Between a robot's pedestal and its turning waist stands a short column. This is the column's body, between two end plates.

- End plates: 350 square with corners of 15, their inner faces 247 apart.
- Each plate has twelve M12 threads, 100 apart along the sides of a 300 square about the axis, and these must stay clear of the body and its joints.
- Cables and a fitter's arm pass through a 220 opening in both plates.
- Load: a tipping moment of 3,400 N m in any direction, a twist of 2,940 N m about the axis from the waist's drive, and 5 kN of weight.
- The body may add no more than 0.1 mm of movement at a radius of 2,000.
- It must join permanently to both plates and look clean from outside.
- Yearly need: 200.

Stiffness decides here, since the load is small for a column this wide. A square hollow section of 350 x 10 has a second moment of 257 x 10⁶ mm⁴. Under 3,400 N m its 247 mm of length tilts by 1.6 x 10⁻⁵ rad, which is 0.03 mm at a radius of 2,000. The bending stress is about 2 MPa, or 3 at a corner when the column is tipped toward it.

Against twist the section has a constant of 393 x 10⁶ mm⁴. The drive's 2,940 N m turn it by 2.3 x 10⁻⁵ rad, which is 0.05 mm at the same radius. Even added up, the two make 0.08 mm of the 0.1 allowed.

This is a stock S235 tube, so the piece is only sawn to length and bevelled for its seams. It welds readily to the end plates. Its outside and its corners of 15 match theirs, so the outer seam can be ground flush. Square ends would leave no groove, though, and grinding would take away nearly all the weld. Each end therefore has a bevel of 5 x 45° all round its outside, which keeps a seam 5 deep. That is half the wall, so the seam's bending stress is about twice the tube's: 6 MPa at a corner.

The inner faces lie 165 from the axis. That leaves 15 to the centres of the M12 threads, and the whole inside stays open for cables and for an arm.

The model, in build123d:

```python
"""Riser tube."""

import math
from build123d import *

MOUNT_Z = 1300
DECK_TOP = 990
RISER, RISER_WALL, RISER_R, RISER_FLANGE_T, MOUNT_T = 350, 10, 15, 22, 19  # EN 10210 tube; the flanges are its end plates, and a mounting plate of MOUNT_T lies on the upper one
RISER_L = MOUNT_Z - MOUNT_T - DECK_TOP - 2 * RISER_FLANGE_T
RISER_BEVEL = 5  # round the outside of both ends: the groove for a seam that is ground flush
CUT = Mode.SUBTRACT


def outline(points):
    """A face through corners (x, y), or (x, y, radius) where they are rounded."""
    face = Face(Wire.make_polygon([p[:2] for p in points]))
    for p in points:
        if len(p) > 2:
            face = face.fillet_2d(p[2], [face.vertices().sort_by_distance((p[0], p[1], 0))[0]])
    return face


def panel(width, height, radius=0, centre=(0, 0)):
    corners = [(centre[0] + i * width / 2, centre[1] + j * height / 2) for i, j in ((-1, -1), (1, -1), (1, 1), (-1, 1))]
    return outline([(*p, radius) if radius else p for p in corners])


def prism(face, start, end, plane=Plane.XY, taper=0, mode=Mode.ADD):
    """Extrudes a face from one height over the plane to another, narrowing by taper."""
    way = plane.z_dir * math.copysign(1, end - start)
    face = plane.offset(start) * face
    return extrude(face if face.normal_at().dot(way) > 0 else -face, abs(end - start), dir=way, taper=taper, mode=mode)


def box_section(width, height, wall, length, radius):
    prism(panel(width, height, radius), 0, length)
    prism(panel(width - 2 * wall, height - 2 * wall, radius - wall), 0, length, mode=CUT)


with BuildPart() as riser:
    box_section(RISER, RISER, RISER_WALL, RISER_L, RISER_R)
    chamfer([edge for end in riser.faces().filter_by(Plane.XY) for edge in end.outer_wire().edges()], RISER_BEVEL)

result = riser.part
```
